Four legs join the top of a mobile welding table to its castors. Heights are from the floor.
- Ends: a foot plate with its upper face at 192.5 mm, and a head plate with its underside at 752.5 mm.
- Rail: a flange 63.5 mm wide and 127 mm high lies flat on the leg's inner side, centred at 287 mm. Two M10 screws pass through the leg at 239.5 and 334.5 mm. Each runs in a sleeve, 16 mm outside and 60.3 mm long, which is put in from the rail's side and takes the clamping.
- At the swivel end a hub 54 mm in diameter stands up inside the leg to 218 mm, with a 47 mm cap to 230 mm.
- Load: 5.6 kN from a wheel up to 52.5 mm off the leg's axis in any direction. Someone leaning on the table adds 150 N sideways at the floor.
- Workshop grit and spatter.
- 1,600 a year.

A hollow leg can swallow the castor's hub, which saves height. Square tube of 63.5 x 3.18 mm is 57.1 mm inside, so the 54 mm hub has 1.6 mm of room a side. Its flat wall also matches the rail's flange.

The tube is S235, sawn square to 560 mm and drilled in a jig. The holes differ from wall to wall. On the rail's side they are 16.5 mm, to admit the sleeves. On the far side they are 11 mm, so each sleeve seats against the inside of that wall and the screw cannot crush the tube.

The stress is highest when the wheel's offset and the leaning both bend the tube toward a corner. At the upper screw the offset gives 0.29 kNm and the leaning 0.05 kNm. On about 9,200 mm³, with 5.6 kN of compression on 660 mm², the stress is about 46 MPa. At the head plate the leaning gives 0.11 kNm, but the section is whole: on about 10,500 mm³ and 750 mm² the stress is again about 46 MPa. S235 yields at 235 MPa, five times as much.

The leg is welded to its end plates and powder-coated.

The part in CadQuery (millimetres):

```python
"""Leg."""

import cadquery as cq

PLATE = 9.53
TUBE, WALL, TUBE_R = 63.5, 3.18, 4.8  # 2-1/2 in square tube
CLEAR = {8: 9, 10: 11, 12: 13.5}  # clearance holes
SIDES = (-1, 1)
HEIGHT = 914.4
DEPTH = 152.4
BOX_Z = HEIGHT - DEPTH
LEG_L = 560
LEG_Z = BOX_Z - PLATE - LEG_L
RAIL_Z = 287
FLANGE_BOLTS = 95
SLEEVE_HOLE = 16.5
SHELF_CLEAR, KEY_HOLE = 6.5, 13  # for tubes that carry a shelf; the leg has no such holes


def make_tube(length, bolts, shelf_holes):
    """Along z, upward, from its middle, which in the leg is 472.5 mm above the floor; the rail's flange is bolted to the +y wall."""
    bore = (
        cq.Workplane("XY")
        .box(TUBE - 2 * WALL, TUBE - 2 * WALL, length)
        .edges("|Z")
        .fillet(TUBE_R - WALL)
    )
    tube = cq.Workplane("XY").box(TUBE, TUBE, length).edges("|Z").fillet(TUBE_R).cut(bore)
    for z in bolts:
        tube = tube.copyWorkplane(cq.Workplane("ZX", origin=(0, TUBE / 2, z))).cboreHole(
            CLEAR[10], SLEEVE_HOLE, 2 * WALL
        )
    for z in shelf_holes:
        tube = tube.copyWorkplane(cq.Workplane("ZY", origin=(-TUBE / 2, 0, z))).cboreHole(
            SHELF_CLEAR, KEY_HOLE, 2 * WALL
        )
    return tube


LEG = (LEG_L, [RAIL_Z - LEG_Z - LEG_L / 2 + s * FLANGE_BOLTS / 2 for s in SIDES], [])

result = make_tube(*LEG)
```
